In a toy robot the right wheel is driven forward by the axle and runs free in reverse. Inside it a flat pawl slides to and fro across a hub on the axle. Design that hub. Heights are from the wheel's inner face, outward.

- Axle: steel, its end 2 mm thick and knurled, end face at 4.3. The hub is pressed on and must hold 8 mN m.
- The hub may start no lower than −0.6, where the axle thickens.
- The wheel turns on the hub in two bores of 3.6 mm: from −1.9 to 1.1, and from 3.1 to 4.4, where a floor closes it.
- Between them is the pawl's chamber, at least 4.1 mm in radius.
- The pawl must slide 0.55 mm each way and never turn on the hub; its slot will be cut to suit.
- The press pushes on the wheel's floor, with the hub already inside.
- 200,000 a year, run without service.

A driver that lets the pawl slide but not turn needs flat sides, and a square is the simplest: 3.6 mm, with corners rounded by 0.4 mm. It is 1.7 mm high and begins 0.1 mm above the chamber's inner face, so it also keeps the wheel from sliding off.

Above and below the square the hub is round, 3.5 mm, with 0.1 mm of play in the wheel's bores before it is pressed on. The press widens it by about 0.035 mm, so some 0.065 mm is left, and the wheel still turns freely. The wheel is thus guided on both sides of the pawl.

The bore is 1.95 mm on a 2 mm knurl. That stretches it by 2.6%, with a wall of under 0.8 mm; nylon takes this without cracking, and it also wears well against the turning wheel. The bore goes right through the 4.9 mm length. When the wheel's floor has pushed the hub flush with the axle's end, the floor meets steel and the press stops by itself.

The mould parts at the square's shoulder, with a pin gate of 0.4 mm on the end face at −0.6. Its stub touches nothing there; on a flat it would catch the pawl.

The part in CadQuery (millimetres):

```python
"""Clutch hub."""

import cadquery as cq

WHEEL_X = 16.9
AXLE_END_D = 2
AXLE_L = 42.4
NYLON_TIGHT = 0.05
DRIVER_W = 3.6
DRIVER_R = 0.4
CLUTCH_COVER_T = 1.1
CLUTCH_DEPTH = 3.1
JOURNAL_D = 3.5
CLUTCH_PLAY = 0.1
HUB_OUT = 0.6  # how far the hub starts below the wheel's inner face

AXLE_END = AXLE_L / 2 - WHEEL_X

driver = (
    cq.Workplane("XY", origin=(0, 0, CLUTCH_COVER_T + CLUTCH_PLAY))
    .rect(DRIVER_W, DRIVER_W)
    .extrude(CLUTCH_DEPTH - CLUTCH_COVER_T - 3 * CLUTCH_PLAY)
    .edges("|Z")
    .fillet(DRIVER_R)
)

result = (
    cq.Workplane("XY", origin=(0, 0, -HUB_OUT))
    .circle(JOURNAL_D / 2)
    .extrude(HUB_OUT + AXLE_END)
    .edges("%CIRCLE")
    .chamfer(0.1)
    .union(driver)
    .faces("<Z")
    .workplane(origin=(0, 0, -HUB_OUT))
    .hole(AXLE_END_D - NYLON_TIGHT)
    .faces("<Z")
    .edges(cq.selectors.RadiusNthSelector(0))
    .chamfer(0.2)
)
```
